This hand lever spreads and locks the folding arm of a cargo drone through a toggle link, 800 a year, outdoors. Shut, and measured from its pivot with x toward the tip and y away from the arm, it turns on a 14 mm sleeve at (0, 0), holds the link's 14 mm pin at (92, 0.4), and lies over the arm's own 14 mm pin at (27, 0), on which it must come to rest when pushed just past dead centre; the link between the pins is an 8 mm hexagon stud, and the arm's ears leave 34 mm for the lever. The link loads it with 3 kN and the hand with 50 N at the tip, where it also carries a 13 mm thick safety catch on a 4 mm pin at (130, 11.5), a 3 mm stop pin at (122.8, 11.5) and a 6 mm spring that pushes along x at y 1.5 from x 107.5.

Link and lever have to lie in one plane, or the 3 kN would twist the lever. So it straddles the link: two cheeks joined by a web, milled from 6061, 30 mm thick to pass the 34 mm between the ears.

A 10 mm slot from below takes the stud and stops at y 9, under the web. Bores of 16 mm hold dry-running bushes for sleeve and pin. The lever is weakest over the arm's pin, where its web runs 13 mm beside the line of pull: 3 kN x 13 mm = 39 N m, which with the pull itself gives about 80 MPa, against a yield of 240.

The recess over the arm's pin has its roof at y 7.5, 0.5 mm clear of the pin. That gap lets the lever go past dead centre and then stops it. At the tip a 14 mm slot takes the catch, and the 6 mm wall between the slots carries the spring's seat. Both small pins are pressed in, 0.02 mm tight. Anodising protects the lever where hands and the catch rub.

The part in CadQuery (millimetres):

```python
"""Lock lever."""

from math import sin, tan
import cadquery as cq

BUSH_D = 16
LEVER_H = 30
LEVER_EYE = 12
LEVER_SLOTS = (10, 14)
LEVER_WEB = 9
LEVER_WALL = (105, 111)
LONG_PIN_X = 27
SHORT_PIN_AT = (92, 0.4)
PIN_D = 14
LEVER_OVERTRAVEL = 0.5
CATCH_AT = (130, 11.5)
CATCH_PIN_D = 4
STOP_PIN_D = 3
STOP_PIN_R = 7.2
SPRING_D = 6
SPRING_Y = 1.5
SPRING_FROM = 107.5


def outline(corners):
    """A closed profile with straight sides and rounded corners, each given as (x, y, radius)."""
    points = [cq.Vector(x, y) for x, y, _ in corners]
    profile = cq.Workplane("XY")
    for k, (p, (_, _, r)) in enumerate(zip(points, corners)):
        back = (points[k - 1] - p).normalized()
        on = (points[(k + 1) % len(points)] - p).normalized()
        half = back.getAngle(on) / 2
        a = p + back * (r / tan(half))
        middle = p + (back + on).normalized() * (r / sin(half) - r)
        b = p + on * (r / tan(half))
        profile = profile.lineTo(a.x, a.y) if k else profile.moveTo(a.x, a.y)
        profile = profile.threePointArc((middle.x, middle.y), (b.x, b.y))
    return profile.close()


def lever_plan():
    eye, seat, (tip, high) = LEVER_EYE, PIN_D / 2 + LEVER_OVERTRAVEL, CATCH_AT
    return [
        (-eye, -eye, eye - 0.5),
        (eye, -eye, eye - 0.5),
        (eye, seat, 4.5),
        (LONG_PIN_X + 9, seat, 4.5),
        (LONG_PIN_X + 11, -5, 4),
        (70, -3, 40),
        (SHORT_PIN_AT[0], -13, 10),
        (LEVER_WALL[0] - 1, -3, 5),
        (LEVER_WALL[1] + 2, -3, 5),
        (tip + 6, high - 6, 4),
        (tip + 6, high + 6, 5),
        (SHORT_PIN_AT[0], 12, 60),
        (LONG_PIN_X, 21, 30),
        (-eye, eye + 1, eye - 1),
    ]


def lever_slots():
    """For the stud and for the catch: ends in x, height of the floor, and width."""
    spans = (-20, LEVER_WALL[0], LEVER_WEB), (LEVER_WALL[1], CATCH_AT[0] + 16, CATCH_AT[1] + 7)
    return [(*span, width) for span, width in zip(spans, LEVER_SLOTS)]


STOP_PIN_AT = (CATCH_AT[0] - STOP_PIN_R, CATCH_AT[1])


def lever_bores():
    return (((0, 0), BUSH_D), (SHORT_PIN_AT, BUSH_D), (CATCH_AT, CATCH_PIN_D - 0.02), (STOP_PIN_AT, STOP_PIN_D - 0.02))


lever = outline(lever_plan()).extrude(LEVER_H / 2, both=True)

for x0, x1, floor, width in lever_slots():
    slot = (
        cq.Workplane("XZ", origin=((x0 + x1) / 2, floor, 0))
        .rect(x1 - x0, width)
        .extrude(40)
        .edges("|Y")
        .fillet(4.2)
    )
    lever = lever.cut(slot)

for at, d in lever_bores():
    lever = lever.faces(">Z").workplane(origin=(0, 0, 0)).moveTo(*at).hole(d)

# spring seat
spring_seat = (
    cq.Workplane("YZ", origin=(SPRING_FROM, SPRING_Y, 0))
    .circle((SPRING_D + 0.5) / 2)
    .extrude(LEVER_WALL[1] - SPRING_FROM + 2)
)

result = lever.cut(spring_seat)
```
